A benchtop robot's column is enclosed by two halves that meet on its centre plane. This is the left half. Datum: column centre on the base plate's top; x right, y back, z up, in mm.

- Reach z = 535 and enclose a 45 mm wide spine (y 38 to 53); steady the column's head on it at z = 462.
- Stand on the plate, where M4 screws come up at (-43, -31) and (-30, 87).
- Let a 22 mm wide rack hinge through at (-75, -17, 195.5), its outward side turned 13° forward; the spine carries its load. The rack's heel, below the pin, and its horn, above, sweep 37.3 and 11.9 mm round the pin as it turns. The pin's 10 mm head reaches 17.8 mm behind the hinge's middle.
- Seat an oval camera housing, 31 x 50.4, in the front at x = -28, z = 363.5. The camera looks forward, turned 35° toward the centre plane, and needs a clear view through the column's front rib.
- Carry a power jack (8 mm thread), a USB socket (13 x 12) and a switch (19 x 12.7) at the back, x = -14, z = 33.5, 57.5 and 83.5. Plugs should not stick out far.
- Clear a 30 mm rotor on (0, -80) above z = 398.
- Wiped with ethanol. 150 a year; no steel moulds.

A tall, curved skin at 150 a year without steel moulds points to polyurethane, vacuum-cast in silicone and painted. The main wall is 3 mm. The shell draws sideways from the centre plane; side cores form the rear panel, the camera's seat and the feet.

A 1.5 mm thick lip stands 2.5 mm past the seam and enters the other half, so the joint lines up and shows no gap. Seven bosses with 2.3 mm pilot holes take the seam screws. Each foot has a 5.1 mm hole for a glued threaded insert, because cast polyurethane does not melt round a hot one.

A fork with 0.3 mm play holds the head on the spine. The sockets sit in a 2 mm panel at the bottom of a recess, so the plugs start inside the column's outline. The camera's opening is 0.2 mm larger all round than its housing, for glue. The rotor gets a 32.5 mm bore, 1.25 mm clear.

The pocket for the rack's horn reaches 13 mm from the hinge pin. The plate's 4.5 mm holes for the M4 screws let the whole shell sit 0.25 mm to one side, so in a pocket of 12 mm, under 0.1 mm beyond the horn's sweep, the horn could rub. At 13 mm at least 0.8 mm is left. The pocket's front corner takes up to 0.2 mm off the column's 3 mm skin.

The model, in CadQuery:

```python
"""Column shell left. Here z = 0 lies 10.5 below the brief's datum: the plate's top is at z = DECK."""

import cadquery as cq
from math import cos, dist, radians, sin, sqrt

GLUE, PLAY = 0.1, 0.3
PLATE_T = 10
MAT_T = 1.5
MAT_RECESS = 1
SOLE = MAT_T - MAT_RECESS
DECK = SOLE + PLATE_T
SHELL_SCREWS = [(-43, -31), (-30, 87)]
WALL = 3
COLUMN = [(DECK, 73, 30, 63, 46, 105), (80, 62, 26, 63, 40, 103), (108, 48, 18, 62, 33, 101), (118, 45, 16, 62, 31, 100), (200, 45, 16, 61, 31, 97),
          (425, 45, 16, 58, 31, 96), (441, 45, 16, 58, 31, 96), (447, 55, 20, 58, 33, 96), (462, 94, 18, 58, 35, 96), (474, 105, 15, 58, 36, 96),
          (500, 109, 9, 58, 36, 95), (518, 109, 11, 57, 36, 94), (544, 108, 13, 53, 35, 84), (546, 78, 7, 31, 23, 48)]
SCOOP_Z, SCOOP_X, SCOOP_Y = (134, 443), 18, -25
SEAM_SCREWS = [(-35, z) for z in (101, 270, 417)] + [(86, z) for z in (150, 270, 375, 470)]
LAP, LAP_TOP = 2.5, 530  # the shells' overlap
POD_AT = (-26, -35, 374)
POD_SIZE = (15, 25)
POD_HOLLOWS = (0, 0), (7, -4)  # its seat, and the camera's view through the rib
FORK_Z = (471, 474)
PANEL_Y, PANEL_T = 88, 2  # recessed rear panel
JACK_AT, USB_AT, SWITCH_AT = ((-14, PANEL_Y, z) for z in (44, 68, 94))
SPINE_W = 45
SPINE_FRONT = 38
SPINE_BACK = 53
TWISTER_AT = (0, -80)
TWISTER_D = 30
GROOVE_Z = 450.5
HUB_TOP = 482
RACK_PIN = (-75, -17, 206)
RACK_YAW = 13
HINGE = cq.Plane(RACK_PIN, (cos(radians(RACK_YAW)), sin(radians(RACK_YAW)), 0), (0, 0, 1))
RACK_W = 41
RACK_DROP = 21
KNUCKLE_R = 5
CLEVIS_W = 22


def block(xs, ys, zs, plane="XY"):
    return (
        cq.Workplane(plane)
        .workplane(offset=zs[0])
        .moveTo(sum(xs) / 2, sum(ys) / 2)
        .rect(xs[1] - xs[0], ys[1] - ys[0])
        .extrude(zs[1] - zs[0])
    )


def bspline(poles):
    """A clamped, uniform cubic B-spline, drawn through its knots."""
    p = [cq.Vector(*pole) for pole in poles]
    knots = [
        p[0],
        (p[1] * 3 + p[2] * 7 + p[3] * 2) / 12,
        *((a + b * 4 + c) / 6 for a, b, c in zip(p[2:], p[3:], p[4:-2])),
        (p[-4] * 2 + p[-3] * 7 + p[-2] * 3) / 12,
        p[-1],
    ]
    return cq.Edge.makeSpline(
        knots,
        tangents=[(p[1] - p[0]) * 3, (p[-1] - p[-2]) * 3],
        parameters=[float(k) for k in range(len(knots))],
        scale=False,
    )


def flowing(rows, section, step, wall=0):
    """Half of a sculpted body, lofted through rows whose corners are eased; with wall, the room inside."""
    for _ in range(6):
        rows = [rows[0], *(tuple(a + (b - a) * t for a, b in zip(p, q)) for p, q in zip(rows, rows[1:]) for t in (0.25, 0.75)), rows[-1]]
    if wall:
        rows = [(z, *map(min, zip(*([v - sqrt(wall**2 - (r[0] - z)**2) for v in r[1:]] for r in rows if abs(r[0] - z) < wall))))
                for z, *_ in rows if rows[0][0] + wall <= z <= rows[-1][0] - wall]
    run = [0]
    for p, q in zip(rows, rows[1:]):
        run.append(run[-1] + dist(p, q))
    count, wires = round(run[-1] / step), []
    for k in range(count + 1):
        s = run[-1] * k / count
        i = min(sum(r <= s for r in run), len(run) - 1)
        poles = section(*(a + (b - a) * (s - run[i - 1]) / (run[i] - run[i - 1]) for a, b in zip(rows[i - 1], rows[i])))
        seam = cq.Edge.makeLine(cq.Vector(*poles[-1]), cq.Vector(*poles[0]))
        wires.append(cq.Wire.assembleEdges([bspline(poles), seam]))
    return cq.Workplane(obj=cq.Solid.makeLoft(wires))


def column_body(wall):
    def section(z, front, nose, side, corner, back):
        flank = [(nose + (side - nose) * t, -front + (front - corner) * t) for t in (0, 0.4, 0.8, 1)]
        return [(x, y, z) for x, y in [(0, -front), *flank, (side, 16 - corner), (side - 2, 32), (side - 19, back - 14), (17, back), (0, back)]]
    return flowing([(DECK - 2 * wall, *COLUMN[0][1:]), *COLUMN[1:]], section, 7, wall)


def scooped_column(wall):
    """The right half, less the long hollow beside the front rib."""
    hollow = (
        cq.Workplane("XZ", origin=(SCOOP_X + 50, SCOOP_Y + wall, sum(SCOOP_Z) / 2 - 2))
        .rect(100 + 2 * wall, SCOOP_Z[1] - SCOOP_Z[0] - 4 + 2 * wall)
        .extrude(22)
        .edges("|Y").fillet(24 + wall)
        .faces(">Y").edges().fillet(9 + wall)
    )
    column = column_body(wall).cut(hollow)
    if not wall:
        def on_rim(edge):
            middle = edge.positionAt(0.5)
            return middle.x > 1 and middle.y < SCOOP_Y - 2 and 120 < middle.z < 445

        column = column.edges("%BSPLINE").filter(on_rim).fillet(3.5)
    return column


def body(wall):
    return scooped_column(wall).mirror("YZ")


def seam_lap(outer, inner, reach):
    """A band along the seam, between two depths under the skin."""
    skin, room = (
        cq.Workplane(obj=cq.Solid.extrudeLinear(column_body(wall).faces("<X").wires().val(), [], cq.Vector(reach, 0, 0)))
        for wall in (outer, inner)
    )
    band = skin.cut(room).intersect(block((-10, 10), (-150, 150), (DECK, LAP_TOP + reach)))
    return band.mirror("YZ", union=True)


def column_mounts(skin):
    """Two feet on the base plate, and a fork round the spine."""
    mounts = block((-70, -(SPINE_W / 2 - 3)), (SPINE_FRONT - 5, SPINE_BACK + 5), FORK_Z).cut(
        block((-(SPINE_W / 2 + PLAY), 0), (SPINE_FRONT - PLAY, SPINE_BACK + PLAY), FORK_Z)
    )
    for x, y in SHELL_SCREWS:
        mounts = mounts.union(block((-70, x + 6), (y - 6, y + 6), (DECK, DECK + 12)))
    return mounts.intersect(skin)


def pod_seat(grow):
    return (
        cq.Workplane("XZ", origin=(POD_AT[0] - 2, SCOOP_Y + WALL, POD_AT[2]))
        .ellipse(POD_SIZE[0] + 0.5 + grow, POD_SIZE[1] + 0.2 + grow)
        .extrude(30)
    )


skin = body(1)
boss = cq.Plane(HINGE.toWorldCoords((-KNUCKLE_R, 0, -RACK_DROP)), HINGE.yDir, HINGE.xDir)
hump = (
    block((-KNUCKLE_R, 22), (-14, 14), (-14, 2))
    .edges("|X and >Z").fillet(2.5)
    .rotate((0, 0, 0), (0, 0, 1), RACK_YAW)
    .translate(RACK_PIN)
)
panel = block((-45, 0), (PANEL_Y - PANEL_T, 110), (30, 108)).intersect(skin)

# solid rib under the camera
rib = block((-45, -21), (-32, SCOOP_Y + 1), (325, 377)).edges("|Z and <X and <Y").fillet(2)

shell = (
    body(0)
    .union(cq.Workplane(boss).circle(RACK_W / 2).extrude(60))
    .union(hump)
    .union(rib)
    .cut(body(WALL))
    .cut(cq.Workplane(boss).circle(RACK_W / 2 - WALL).extrude(56))
)
for reach, top in ((17, -4), (13, 8)):
    shell = shell.cut(block((-KNUCKLE_R, reach), (-CLEVIS_W / 2 - PLAY, CLEVIS_W / 2 + PLAY), (-14, top), HINGE))
shell = shell.cut(block((-KNUCKLE_R, 5.5), (0, 20), (-5.5, 8), HINGE))

pod_rim = pod_seat(2.5).union(pod_seat(2.5).translate((POD_HOLLOWS[1][0], 0, 0)))
shell = shell.union(pod_rim.intersect(skin))
for x, y in POD_HOLLOWS:
    shell = shell.cut(pod_seat(0.2).translate((x, y, 0)))

shell = (
    shell.union(seam_lap(1.7, 3.2, LAP))
    .union(panel)
    .cut(block((-26, -2), (PANEL_Y, 110), (32, 106)))
    .cut(cq.Workplane("XZ", origin=JACK_AT).circle(8.2 / 2).extrude(PANEL_T))
)
for point, (w, h) in ((USB_AT, (13, 12)), (SWITCH_AT, (19, 12.7))):
    shell = shell.cut(cq.Workplane("XY", origin=point).box(w + PLAY, 2 * PANEL_T, h + PLAY))

shell = shell.union(column_mounts(skin)).cut(
    cq.Workplane("XY", origin=(0, 0, DECK)).pushPoints(SHELL_SCREWS).circle((5 + GLUE) / 2).extrude(9)
)

# bosses from the seam out to the skin, with pilot holes
seam_bosses = cq.Workplane("YZ").pushPoints(SEAM_SCREWS).circle(9 / 2).extrude(-70).intersect(skin)
shell = shell.union(seam_bosses).cut(
    cq.Workplane("YZ").pushPoints(SEAM_SCREWS).circle(2.3 / 2).extrude(-10.5)
)

# twister opening
mouth = (*TWISTER_AT, GROOVE_Z - 4)
shell = shell.cut(
    cq.Workplane("XY", origin=mouth).circle((TWISTER_D + 2.5) / 2).extrude(HUB_TOP - mouth[2] + 1)
).cut(
    cq.Workplane("XY", origin=mouth)
    .pushPoints([(16 * cos(radians(a)), 16 * sin(radians(a))) for a in (-30, 30, 150, 210)])
    .circle(4 / 2)
    .extrude(24)
)

result = shell
```
